While a regulator's tub is filled 14 mm deep with liquid polyurethane, this seal stops the resin from running out between the tub's plastic floor and the metal plate screwed beneath it. Measured from the centre of the floor's 44 x 29 mm window, which must stay open, the screws pass at x = ±30, y = -5 and 9, each through a 7.2 mm boss that holds the two faces 1.35 mm apart. The seal lies in a flat recess in the floor's underside, 1.35 mm deep and centred on the window, 73.8 x 37.8 mm with corners of 3.4 mm radius; the plate may later reach 110 °C, and 20,000 seals are needed a year.

The resin stands only about 14 mm deep, so the seal needs even contact rather than high pressure. Closed-cell silicone sponge gives that with little force on the plastic floor, doesn't soak up resin and stands 110 °C.

A 2 mm sheet squeezed to 1.35 mm loses a third of its thickness, enough to take up unevenness in a moulded floor. The outline is 73 x 37 mm, which leaves 4 mm of sponge along the window's long sides.

The screws lie inside the outline, in 8 mm holes that clear the bosses by 0.4 mm. Resin that creeps down a screw is therefore still enclosed. The narrowest web, between a hole and the outer end, is 2.5 mm, wide enough to cut cleanly with a steel-rule die and to handle without tearing.

The model, in build123d:

```python
"""Gasket, not yet squeezed, lying on the plate at z = 0. The window's centre, the brief's datum, is at x = -8, y = -9."""

from build123d import *

WINDOW, WINDOW_R, WINDOW_AT = (44, 29), 1.5, (-8, -9)  # the opening in the tub's floor
GASKET = (73, 37)
GASKET_R = 3
GASKET_T = 2
GASKET_HOLE = 8
FIN_PITCH = 3.5
LOWER_FIN_Y = -35
BANDS_Y = [LOWER_FIN_Y + k * FIN_PITCH for k in (6, 10)]
SCREW_HOLE = 3.4
TRAY_SCREW_X = [WINDOW_AT[0] + side * 30 for side in (-1, 1)]
TRAY_SCREWS = [(x, y) for y in BANDS_Y for x in TRAY_SCREW_X]


def gasket_outline(play=0):
    with BuildSketch() as outline:
        with Locations(WINDOW_AT):
            RectangleRounded(GASKET[0] + 2 * play, GASKET[1] + 2 * play, GASKET_R + play)
        with Locations(TRAY_SCREWS):
            Circle(GASKET_HOLE / 2 - play, mode=Mode.SUBTRACT)
    return outline.sketch


def floor_openings():
    with BuildSketch() as openings:
        with Locations(WINDOW_AT):
            RectangleRounded(*WINDOW, WINDOW_R)
        with Locations(TRAY_SCREWS):
            Circle(SCREW_HOLE / 2)
    return openings.sketch


with BuildPart() as gasket:
    with BuildSketch():
        add(gasket_outline())
        add(floor_openings(), mode=Mode.SUBTRACT)
    extrude(amount=GASKET_T)

result = gasket.part
```
